In a glue dispensing robot built 300 times a year, this body carries the guide of the moving table; heights count from the cross members' tops, y from the base's front and x from the centre line. It rests on members at y 80, 270 and 432 and on a tongue at y 574, while the rear bar behind y 583 stands 3 mm higher, and decks with their tops at height 3 end at x ±54.5, where drips mustn't run in. On top it takes two size 12 rails 510 mm long at x ±27 with blocks 27 mm wide, belt stops at both ends and end plates 584 mm apart; a 57 mm square motor plate hangs below at y 514 with a 23 mm pulley passing up, the home sensor's lead comes up at y 10 and x 33 through a bush for a 10 mm hole, the table's arms leave sideways above the rails' feet, and the moving load is 110 N.

The rails need one straight base over the whole stroke, so the body is a 6063 extrusion 584 mm long whose rail seats are skimmed after sawing. Its slab is 8 mm thick. With 110 N in the middle of the longest span, 190 mm, the bare slab bends 0.05 mm, and the steel rails reduce that.

Over the motor the slab is milled to 5 mm to seat the motor plate, with a 25 mm hole for the pulley. This is the weakest section, at about 10 MPa.

The sides overhang the slab and cover the decks' edges by 3 mm, so drips stay outside. Low walls, 5.5 mm above the rail seats, leave room for the table's arms. A 1.5 mm shoulder locates one rail, and the other follows it. Two ribs take the end plates' M3 screws and are rounded where the guide blocks pass. The rear end is cut away below to clear the higher bar.

The model, in CadQuery:

```python
"""Y body. Origin: on the rail seats, 8 above the cross members' tops, on the centre line and 51 behind the base's front; x points to the rear, y to the left, z up."""

import cadquery as cq

PITCH = {3: 0.5, 4: 0.7, 5: 0.8, 6: 1, 12: 1.75}
CORE = {3: 2.5, 4: 3.3, 5: 4.2, 6: 5, 12: 10.2}
CLEARANCE = {3: 3.4, 4: 4.5, 5: 5.5, 6: 6.6}
BASE_L = 608
MEMBER_YS = (80, 270, 432)
REAR_BAR_W = 25
REAR_BAR_Y = BASE_L - REAR_BAR_W
TONGUE_L = 17
DECK_T = 3
DECK_PLAY = 0.3
TRAVEL = 400
SEAT_T = 5
RAIL_V = 27
RAIL_START = -9
RAIL_PITCH = 25
Y_RAIL_L = 510
SHOULDER_V, SHOULDER_H = RAIL_V + 6, 1.5  # locates the master rail
MOTOR_U = 463
BUFFER_V = 19
STOP_U = -41
STOP_SCREW_U = -30.5
SENSOR_V = -33
BUSH_HOLE = 10
Y_HOME = 51
Y_HALF = 57.5
Y_L = 590
Y_END_T = 3
Y_PORTS = (44, 1.5)
Y_SLAB_HALF, Y_SLAB_T, Y_EAVE = 54, SEAT_T + DECK_T, DECK_PLAY - SEAT_T  # the slab lies on the cross members, and its eaves over the decks
Y_SLAB_END, Y_MOTOR_GAP = REAR_BAR_Y - 0.5 - Y_HOME, (MOTOR_U - 29, MOTOR_U + 29)
Y_SADDLE_L = 94


def grid(xs, ys):
    return [(x, y) for x in xs for y in ys]


def both(v, centre=0):
    return centre - v, centre + v


def rail_holes(length):
    """Every other hole of a rail, and its last."""
    count = (length - 10) // RAIL_PITCH
    return grid([RAIL_START + 5 + RAIL_PITCH * k for k in sorted({*range(0, count, 2), count})], both(RAIL_V))


def block(xs, ys, zs):
    size = [b - a for a, b in (xs, ys, zs)]
    return cq.Workplane("XY").box(*size, centered=False).translate((xs[0], ys[0], zs[0]))


Y_BODY_SEATS = grid([y - Y_HOME for y in MEMBER_YS], both(15.5)) + grid([REAR_BAR_Y - TONGUE_L / 2 - Y_HOME], both(7))
MOTOR_PLATE_SEATS = grid(both(23, MOTOR_U), both(15.5))
STOP_SEATS = grid([STOP_SCREW_U, TRAVEL + Y_SADDLE_L - STOP_SCREW_U], both(BUFFER_V))

v = Y_PORTS[0]
front, rear = Y_END_T - Y_HOME, Y_L - Y_END_T - Y_HOME

body = (
    cq.Workplane("YZ", origin=(front, 0, 0))
    .moveTo(0, -Y_SLAB_T)
    .lineTo(Y_SLAB_HALF, -Y_SLAB_T)
    .lineTo(Y_SLAB_HALF, Y_EAVE)
    .lineTo(Y_HALF, Y_EAVE)
    .lineTo(Y_HALF, 5.5)
    .lineTo(Y_HALF - 3, 5.5)
    .lineTo(Y_HALF - 3, 0)
    .lineTo(v + 3.2, 0)
    .lineTo(v + 3.2, 3)
    .tangentArcPoint((-2, 2))
    .lineTo(v + 0.5, 5)
    .tangentArcPoint((-3.5, -3.5))  # the screw rib's inner side clears the guide blocks
    .lineTo(v - 3, 0)
    .lineTo(0, 0)
    .close()
    .extrude(rear - front)
    .mirror("XZ", union=True)
    .union(block((front, rear), (SHOULDER_V, SHOULDER_V + 2.5), (-1, SHOULDER_H)))
    .cut(block(Y_MOTOR_GAP, both(Y_HALF), (-Y_SLAB_T, -SEAT_T)))  # seats the motor plate
    .cut(block((Y_SLAB_END, Y_L), both(Y_HALF), (-Y_SLAB_T, Y_EAVE)))  # passes over the rear bar
)

# What the belt stage needs in the wall that carries it, and the screws into the base
body = (
    body.copyWorkplane(cq.Workplane("XY"))
    .pushPoints(rail_holes(Y_RAIL_L))
    .hole(3)
    .pushPoints([(MOTOR_U, 0)])
    .hole(25)  # passes the pulley
    .pushPoints(STOP_SEATS)
    .hole(5)
    .pushPoints([(STOP_U, SENSOR_V)])
    .hole(BUSH_HOLE)
    .pushPoints(MOTOR_PLATE_SEATS + Y_BODY_SEATS)
    .cskHole(CLEARANCE[4], 2 * (1.125 * 4 + 0.025), 90)  # for ISO 10642 heads
)

# Threads in the ends; they are drilled three pitches deeper
for end in ("<X", ">X"):
    body = (
        body.faces(end)
        .workplane(origin=(0, 0, 0))
        .pushPoints([(-v, Y_PORTS[1]), (v, Y_PORTS[1])])
        .cboreHole(CORE[3], 3, 8, depth=8 + 3 * PITCH[3])
    )

result = body
```
